A 9 g servo in the turret of a small robot arm moves the elbow through a link. Please design the lever between servo and link; the servo shaft is the datum.

The servo's horn has a 7 mm hub, 3.5 mm long, which points towards the servo. Its two opposite arms lie flat against the face of your part that looks away from the servo. Two 2 mm screws, 11 mm to each side of the shaft, hold horn and part together. The link's M3 screw sits 34 mm from the shaft, in line with the horn's arms. It is fixed in the link and must turn freely here, with about 0.2 mm of play.

Stall torque is 0.16 N m. Near the ends of travel the link lies within 17 degrees of the lever's line, and then pulls or pushes with up to 18 N. 3,000 a year; there is no tooling budget.

Stall torque sets the strength, and the horn sets most of the shape. The lever is a 7.5 mm wide bar of 3 mm acrylic, laser-cut, with rounded ends centred on the far horn screw and on the link's pivot.

The hub passes through a 7.3 mm hole, which would leave almost nothing of a 7.5 mm bar. A 14 mm disc around the shaft restores 3.35 mm of wall.

The next weak point is the horn screw hole on the link's side, 2.3 mm wide. The moment there is 0.16 x 23/34 = 0.108 N m on a section modulus of 27 mm³, or 4 MPa. The link's 18 N adds about 1 MPa along the lever. The link is 3 mm sheet too and runs 0.2 mm beside the lever, so its force acts up to 3.2 mm off the lever's mid-plane: 58 N mm on 7.8 mm³, or another 7 MPa. The sum, about 12 MPa, is still low for acrylic, which breaks at about 70 MPa.

The link's screw turns in a 3.2 mm hole with 2.15 mm of wall on each side.

The part in FreeCAD (millimetres):

```python
"""Elbow crank."""

import FreeCAD as App
import Part
from FreeCAD import Vector

T = 3
PLAY = 0.3  # in the holes for the hub and the horn's screws
M3 = 3
PIVOT_PLAY = 0.2
PIVOT = M3 + PIVOT_PLAY
HUB_D = 7
HORN_SCREW_R = 11
HORN_SCREW_D = 2
CRANK = 34
LINK_W = 7.5
HUB_R = 7


def bar(start, end, width):
    r = width / 2
    edges = [
        Part.LineSegment(Vector(start, -r, 0), Vector(end, -r, 0)),
        Part.Arc(Vector(end, -r, 0), Vector(end + r, 0, 0), Vector(end, r, 0)),
        Part.LineSegment(Vector(end, r, 0), Vector(start, r, 0)),
        Part.Arc(Vector(start, r, 0), Vector(start - r, 0, 0), Vector(start, -r, 0)),
    ]
    wire = Part.Wire([edge.toShape() for edge in edges])
    return Part.Face(wire).extrude(Vector(0, 0, T))


def hole(x, diameter):
    return Part.makeCylinder(diameter / 2, T, Vector(x, 0, 0))


crank = bar(-HORN_SCREW_R, CRANK, LINK_W).fuse(Part.makeCylinder(HUB_R, T))
crank = crank.removeSplitter()
crank = crank.cut(hole(0, HUB_D + PLAY))
for x in (HORN_SCREW_R, -HORN_SCREW_R):
    crank = crank.cut(hole(x, HORN_SCREW_D + PLAY))
crank = crank.cut(hole(CRANK, PIVOT))

result = crank
Part.show(result)
```
